We need the floor and foot of a six-sided candle lantern, 60,000 a year. Measure from the centre of the floor's upper face, which stands 22 mm above the table.

The cage above is 80 mm across flats and its posts stand on the floor. On five sides, all but the door side, two steel tabs come down through the floor. Each is 10 mm wide and 0.5 mm thick, centred 12 mm either side of the side's middle, with its outer face 39.5 mm from the axis. They are folded inward underneath. Glass panes stand on the floor, with inner faces 36 mm or more from the axis. A candle cup, 42 mm outside, is fixed at the centre.

Let at least 100 mm² of air up around the cup, fed from outside. The lantern is 200 mm high and must stand on a 10 degree slope. Hung up, the ten tabs share 15 N. Stay within 120 x 120 mm.

One blank of 0.5 mm DC01 steel gives both floor and foot. The floor is a hexagon of 41.2 mm apothem, so the posts land 1.2 mm inside its edge.

Six flaps bend down 77 degrees and flare until they stand 47 mm from the axis. On a 10 degree slope even a mass at 200 mm height moves only 35 mm sideways, so it stays up. The corner seams stay open, which saves welding, and the flap roots are narrower than the floor's sides to relieve the bends.

Six 6 mm holes on a 54 mm circle clear the cup and give 170 mm² of air. Twelve diamonds in each flap feed them, with webs of about 1.15 mm, over two thicknesses, so the punches do not tear them. The tab slots are 11 x 1 mm, which leaves 0.5 mm at each end of a tab.

A progressive die pierces the blank and folds five flaps in one stroke. The sixth hangs on the carrier strip and is folded on a brake.

The part in FreeCAD (millimetres):

```python
"""Base. Lies upside down: the floor's top face is z = 0."""

import FreeCAD as App
import Part
from FreeCAD import Vector
from math import cos, radians, sin, tan

T = 0.5  # sheet
COMPASS = ((1, 0), (0, 1), (-1, 0), (0, -1))
SIDES = range(6)  # side 0 has the door; the far sides repeat the near ones
GLAZED = SIDES[1:]
APOTHEM = 40  # axis to the outside of the posts
RAIL_FACE = APOTHEM - T
FLOOR_Z = 22
FLOOR_APOTHEM = 41.2
SKIRT_ANGLE, SKIRT_R, FLAP_R = 77, 1, 2.5
FLAP_L = (FLOOR_Z - (SKIRT_R + T) * (1 - cos(radians(SKIRT_ANGLE)))) / sin(radians(SKIRT_ANGLE)) - T / tan(radians(SKIRT_ANGLE))
FLAP_TOP_W, FLAP_FOOT_W = 48.6, 53.6
FLAP_ROOT_W, FLAP_EASE = 46.6, 1.5  # a bend relief at each corner
DIAMOND_W, DIAMOND_H, DIAMOND_DX, DIAMOND_DY = 6.4, 5.5, 4.1, 3.5
GROUP_PITCH, GROUP_DOWN = 16, 9
TAB_W = 10
TAB_XS = (-12, 12)
TAB_SLOT, TAB_SLOT_OUT = (TAB_W + 1, 1), RAIL_FACE - 0.35
AIR_D, AIR_CIRCLE = 6, 54  # air holes in the floor
PUNCH_R = 0.3

ORIGIN, X_AXIS, Z_AXIS = Vector(0, 0, 0), Vector(1, 0, 0), Vector(0, 0, 1)


def bend_point(radius, angle):
    """(y, z) on the skirt's bend, so far round from the floor."""
    a = radians(angle)
    return FLOOR_APOTHEM + radius * sin(a), SKIRT_R + T - radius * cos(a)


def rounded(corners):
    """A closed outline from corners (x, y, radius)."""
    points = [Vector(x, y, 0) for x, y, _ in corners]
    edges, starts, ends = [], [], []
    for i, (_, _, radius) in enumerate(corners):
        corner = points[i]
        back = (points[i - 1] - corner).normalize()
        ahead = (points[(i + 1) % len(points)] - corner).normalize()
        half = back.getAngle(ahead) / 2
        start = corner + back * (radius / tan(half))
        end = corner + ahead * (radius / tan(half))
        if i:
            edges.append(Part.makeLine(ends[-1], start))
        if radius:
            middle = corner + (back + ahead).normalize() * (radius / sin(half) - radius)
            edges.append(Part.Arc(start, middle, end).toShape())
        starts.append(start)
        ends.append(end)
    edges.append(Part.makeLine(ends[-1], starts[0]))
    return Part.Wire(edges)


DIAMOND = [(x * DIAMOND_W / 2, y * DIAMOND_H / 2, PUNCH_R) for x, y in COMPASS]
DIAMONDS = [(i * GROUP_PITCH + x * DIAMOND_DX, GROUP_DOWN + y * DIAMOND_DY) for i in (-1, 0, 1) for x, y in COMPASS]
HALF_FLAP = [(FLAP_ROOT_W / 2, 0, 0), (FLAP_TOP_W / 2, FLAP_EASE, 1), (FLAP_FOOT_W / 2, FLAP_L, FLAP_R)]
FLAP = HALF_FLAP + [(-x, y, r) for x, y, r in HALF_FLAP[::-1]]

# the flap, flat and then folded up
diamond = Part.Face(rounded(DIAMOND)).extrude(Vector(0, 0, T))
diamonds = [diamond.translated(Vector(x, y, 0)) for x, y in DIAMONDS]
sheet = (
    Part.Face(rounded(FLAP))
    .extrude(Vector(0, 0, T))
    .cut(diamonds)
    .rotated(ORIGIN, X_AXIS, SKIRT_ANGLE)
    .translated(Vector(0, *bend_point(SKIRT_R + T, SKIRT_ANGLE)))
)
outer, inner = [
    [Vector(-FLAP_ROOT_W / 2, *bend_point(radius, angle)) for angle in (0, SKIRT_ANGLE / 2, SKIRT_ANGLE)]
    for radius in (SKIRT_R + T, SKIRT_R)
]
bend = Part.Wire([
    Part.Arc(*outer).toShape(),
    Part.makeLine(outer[-1], inner[-1]),
    Part.Arc(*inner[::-1]).toShape(),
    Part.makeLine(inner[0], outer[0]),
])
flap = Part.Face(bend).extrude(Vector(FLAP_ROOT_W, 0, 0)).fuse(sheet)

# the floor
air_hole = Part.makeCylinder(AIR_D / 2, T, Vector(AIR_CIRCLE / 2, 0, 0))
air_holes = [air_hole.rotated(ORIGIN, Z_AXIS, 60 * k) for k in SIDES]
tab_slots = [
    Part.makeBox(*TAB_SLOT, T, Vector(x - TAB_SLOT[0] / 2, TAB_SLOT_OUT - TAB_SLOT[1] / 2, 0))
    for x in TAB_XS
]
floor_r = FLOOR_APOTHEM / cos(radians(30))
corners = [Vector(floor_r * cos(radians(60 * k)), floor_r * sin(radians(60 * k)), 0) for k in SIDES]
base = Part.Face(Part.makePolygon(corners + corners[:1])).extrude(Vector(0, 0, T)).cut(air_holes)
base = base.cut([slot.rotated(ORIGIN, Z_AXIS, 60 * k) for k in GLAZED for slot in tab_slots])
base = base.fuse([flap.rotated(ORIGIN, Z_AXIS, 60 * k) for k in SIDES])

result = base
Part.show(result)
```
